This shaft carries one wheel of a 350 kg skid-steered rover and joins it to its gear motor. Distances are inboard from the wheel's mounting face.

- Wheel: 4 mm disc, 60 mm pilot bore, four M10 on a 110 mm circle.
- Two taper roller bearings 30 × 62 × 17.25, outer rings 25 mm apart; the inner rings' outer faces lie at 25.75 and 85.25 mm. A locknut M30 × 1.5, 10.7 wide, sets them from inboard.
- Lip seal for a 40 mm shaft, at 16 to 23 mm.
- Reducer bore: 25 H7 with an 8 mm key, open at 106 mm, closed at 146 mm.
- Four M8 cap screws behind the flange, at (±38, ±38) mm, must go in and out past the shaft.
- Loads: 1,717 N on the wheel, 1,200 N sideways at the ground 230 mm below the axis, 150 N m peak torque.
- Sand and dust; six a year.

Sideways skidding governs. It bends the shaft with 1,200 × 0.23 = 276 N m, and the wheel's load adds 1,717 × 0.051 = 88 N m at the outer bearing. On the 30 mm seat that is 137 MPa, which suits 42CrMo4 with room for shocks. The corner where this seat meets the 40 mm shoulder lies where the bending is greatest, and if sharp it would start a fatigue crack. It therefore has a 0.8 mm radius, which clears the bearing's 1 mm corner.

The diameters step down inboard so that everything goes on from one end: 40 mm for the seal, 30 for the bearings, the M30 thread, then a 25 mm stub 46 long. The stub only slips into the reducer, so the bearings take the bending. Its 32 mm key has round ends and bears on 24 × 3 mm in the reducer, so it sees about 167 MPa at peak torque.

The flange is 140 mm across and 12 thick, tapped for the wheel's M10 studs, with an 8 mm nose to centre the wheel. Four 14 mm holes let the M8 screws' 13 mm heads through.

It is turned from bar. The seal land is induction hardened against grit, then ground with the bearing seat and stub.

CAD program (CadQuery, mm):

```python
"""Hub shaft. z = 0 is the wheel's mounting face and z points outboard, so distances inboard are negative.
CARRIER_AT and HUB_AT are measured from the rover's middle."""

import math
import cadquery as cq

BOTH = (1, -1)


def corners(a, b):
    return [(i * a, j * b) for i in BOTH for j in BOTH]


def circle_of(count, diameter, start=0):
    turns = [math.radians(start + 360 * k / count) for k in range(count)]
    return [(diameter / 2 * math.cos(t), diameter / 2 * math.sin(t)) for t in turns]


TRACK = 820
DISC_IN = -22
STUDS = circle_of(4, 110)
HUB_PILOT = 60
AXLE_HALF = 253
END_PLATE_T = 15
REDUCER_FLANGE_T = 12
CARRIER_AT = AXLE_HALF + END_PLATE_T + REDUCER_FLANGE_T
HUB_AT = TRACK / 2 + DISC_IN
CARRIER_HOLES = corners(38, 38)
BEARING_BORE = 30
BEARING_W = 17.25
HUB_SEAT = BEARING_BORE + 0.015
INNER_SEAT = 40
OUTER_SEAT = 65
SEAL_LAND = 40
HUB_FLANGE_D, HUB_FLANGE_T, HUB_NOSE, HUB_RECESS, KEY_ACCESS = 140, 12, 8, 40, 14
HUB_SHOULDER = CARRIER_AT + OUTER_SEAT + BEARING_W - HUB_AT
HUB_NUT_AT = CARRIER_AT + INNER_SEAT - BEARING_W - HUB_AT
HUB_NUT_W, STUB_D, STUB_L = 10.7, 24.98, 46  # locknut GUK 6 (M30 x 1.5); the stub slips into the reducer's 25 H7 bore
HUB_THREAD_END = HUB_NUT_AT - HUB_NUT_W - 1.75
HUB_END = HUB_THREAD_END - STUB_L
HUB_RELIEF = (BEARING_BORE / 2 - 1.2, HUB_NUT_AT - 1, HUB_NUT_AT + 3)  # radius, from, to
HUB_SHANK = [(STUB_D / 2 - 1, HUB_END), (STUB_D / 2, HUB_END + 1), (STUB_D / 2, HUB_THREAD_END), (BEARING_BORE / 2 - 1.2, HUB_THREAD_END), (BEARING_BORE / 2, HUB_THREAD_END + 1.2),
             (BEARING_BORE / 2, HUB_RELIEF[1] + 1), (HUB_SEAT / 2, HUB_RELIEF[2] - 1), (HUB_SEAT / 2, HUB_SHOULDER), (SEAL_LAND / 2 - 1, HUB_SHOULDER),
             (SEAL_LAND / 2, HUB_SHOULDER + 2), (SEAL_LAND / 2, -HUB_FLANGE_T - 2), (SEAL_LAND / 2 + 2, -HUB_FLANGE_T),
             (HUB_FLANGE_D / 2 - 1, -HUB_FLANGE_T), (HUB_FLANGE_D / 2, 1 - HUB_FLANGE_T), (HUB_FLANGE_D / 2, -1)]
HUB_FACE = [(HUB_PILOT / 2 - 1.05, HUB_NOSE), (HUB_PILOT / 2 - 0.05, HUB_NOSE - 1), (HUB_PILOT / 2 - 0.05, 0), (HUB_FLANGE_D / 2 - 1, 0), (HUB_FLANGE_D / 2, -1)]
HUB_POCKET = [(HUB_RECESS / 2, HUB_NOSE), (HUB_RECESS / 2, -4)]
SEAT_FILLET = 0.8  # where the bearing seat meets the shoulder; it clears the bearing's 1 mm corner
KEY_W, KEY_H, KEY_L, KEYWAY_DEPTH = 8, 7, 32, 4  # DIN 6885 A
KEY_AT = HUB_END + 3 + KEY_L / 2


def relief(radius, low, high):
    return cq.Workplane("XY", origin=(0, 0, low)).circle(radius + 3).circle(radius).extrude(high - low)


keyway = (
    cq.Workplane(cq.Plane(origin=(0, STUB_D / 2 - KEYWAY_DEPTH, KEY_AT), xDir=(0, 0, 1), normal=(0, 1, 0)))
    .slot2D(KEY_L, KEY_W)
    .extrude(KEY_H)
)

result = (
    cq.Workplane("XZ")
    .polyline([(0, HUB_END), *HUB_SHANK[:7], (HUB_SEAT / 2, HUB_SHOULDER - SEAT_FILLET)])
    .tangentArcPoint((HUB_SEAT / 2 + SEAT_FILLET, HUB_SHOULDER), relative=False)
    .polyline([*HUB_SHANK[8:], *HUB_FACE[-2::-1], *HUB_POCKET, (0, HUB_POCKET[-1][1])], includeCurrent=True)
    .close()
    .revolve(360, (0, 0, 0), (0, 1, 0))
    .cut(relief(*HUB_RELIEF))
    .copyWorkplane(cq.Workplane("XY"))
    .pushPoints(STUDS)
    .hole(10, HUB_FLANGE_T)
    .copyWorkplane(cq.Workplane("XY"))
    .pushPoints(CARRIER_HOLES)
    .hole(KEY_ACCESS, HUB_FLANGE_T)  # a key reaches the carrier's screws through these
    .cut(keyway)
)
```
